Basketballs, 238 mm across and 0.6 kg, queue on a pair of rails and roll one by one into a holder. Design one rail; the pair stands 85 mm either side of the middle.

Datum: the floor under the inlet ring's centre; (rearward, up).
- inlet ring: 10 mm rod, 200 mm radius, 1,377 up; the rail hangs from its rear
- balls wait with their centres at (122, 788) and (293, 953); a gate between the rails holds the lower one, and lets one ball through at a time
- holder: its ball lies at (-213, 700), and rolls back about 45 mm while the thrower is cocked; the rail has to stop it there
- side plates: their inner faces are 90 mm from the middle
- a hoop of 10 mm rod meets the rail 80 mm behind the datum

Balls drop in at up to 5 m/s. They must not wedge against each other. Indoors; 2,000 a year.

Two balls that rest in a sharp corner jam, each holding the other. So the rail forms a bowl of 265 mm radius under them, and they roll off together. From there it falls forward at 5 degrees, enough to keep the first ball moving.

The rail is one 10 mm rod in S235, bent in a single plane on a CNC bender, so the same piece serves both sides. At 85 mm from the middle its flank just touches the side plate at 90 mm, ready for welding.

It starts upright under the inlet ring for a square butt weld. Then it slopes back at 56 degrees through a bend of 90 mm radius, and turns down past the upper ball through one of 180 mm. At the front, 80 mm ahead of the datum, it turns down sharply for 40 mm. The ball in the holder rolls back against these ends, so no separate stop is needed.

CAD program (CadQuery, mm):

```python
"""Rear rail."""

from math import cos, radians, sin, sqrt, tan
import cadquery as cq

GAP = 0.05  # where two pieces touch along a line
ROD = 10
ROD_STUB = 35
BUTT = ROD / 2 + GAP  # from the middle of a ring to the end of a rod that is welded square against it


def sind(angle):
    return sin(radians(angle))


def cosd(angle):
    return cos(radians(angle))


def polar(centre, radius, angle):
    return (centre[0] + radius * cosd(angle), centre[1] + radius * sind(angle))


BALL_D, RAIL_X, INLET_RING_R, RAMP_TOP, RUN_OUT, RUN_OUT_Y, BACK_STOP_L = 238, 85, 200, 1377, 5, -80, 40
SEAT = sqrt((BALL_D / 2 + ROD / 2) ** 2 - RAIL_X**2)  # from a ball's centre down to the line of two rails
BALL_RUN = 44
RAIL_FALL = -56
KNEE_R = 180
BOWL_R = 265
BALL_2 = (122, 788)
BALL_3 = polar(BALL_2, BALL_D + GAP, BALL_RUN)


def chord(radius, x):
    return sqrt(radius**2 - x**2)


def meet(a, angle_a, b, angle_b):
    """Where two lines in the side view cross."""
    return polar(a, ((b[0] - a[0]) * sind(angle_b) - (b[1] - a[1]) * cosd(angle_b)) / sind(angle_b - angle_a), angle_a)


def bent_rod(points, radii, d=ROD):
    """Sweeps a rod along straight runs between points in the side view, with bends at the corners."""
    points = [cq.Vector(*point) for point in points]
    runs = [(b - a).normalized() for a, b in zip(points, points[1:])]
    path = cq.Workplane("YZ").moveTo(points[0].x, points[0].y)
    for corner, before, after, radius in zip(points[1:], runs, runs[1:], radii):
        leg = radius * tan(before.getAngle(after) / 2)
        start, end = corner - before * leg, corner + after * leg
        path = path.lineTo(start.x, start.y).tangentArcPoint((end.x, end.y), relative=False)
    path = path.lineTo(points[-1].x, points[-1].y).wire()
    return cq.Workplane("XY", origin=(0, points[0].x, points[0].y)).circle(d / 2).sweep(path)


RAIL_RISE = 2 * BALL_RUN - RUN_OUT  # the rear rails' slope under the third ball
RUN_OUT_SEAT, UNDER_BALL_3 = polar(BALL_2, SEAT, RUN_OUT - 90), polar(BALL_3, SEAT, RAIL_RISE - 90)
BOWL_CORNER = meet(UNDER_BALL_3, RAIL_RISE, RUN_OUT_SEAT, RUN_OUT)


def from_inlet(y, stub=ROD_STUB):
    """A rail's upright start under the inlet ring."""
    return [(y, RAMP_TOP - BUTT), (y, RAMP_TOP - BUTT - stub)]


def rear_rail_path():
    """From the inlet ring round the third ball and under the second; at the holder it turns down, as the back stop."""
    start, brink = from_inlet(chord(INLET_RING_R, RAIL_X)), meet(RUN_OUT_SEAT, RUN_OUT, (RUN_OUT_Y, 0), 90)
    knee = meet(start[1], RAIL_FALL, UNDER_BALL_3, RAIL_RISE)
    return [*start, knee, BOWL_CORNER, brink, polar(brink, BACK_STOP_L, -90)]


REAR_RAIL_BENDS = (90, KNEE_R, BOWL_R, 20)

result = bent_rod(rear_rail_path(), REAR_RAIL_BENDS)
```
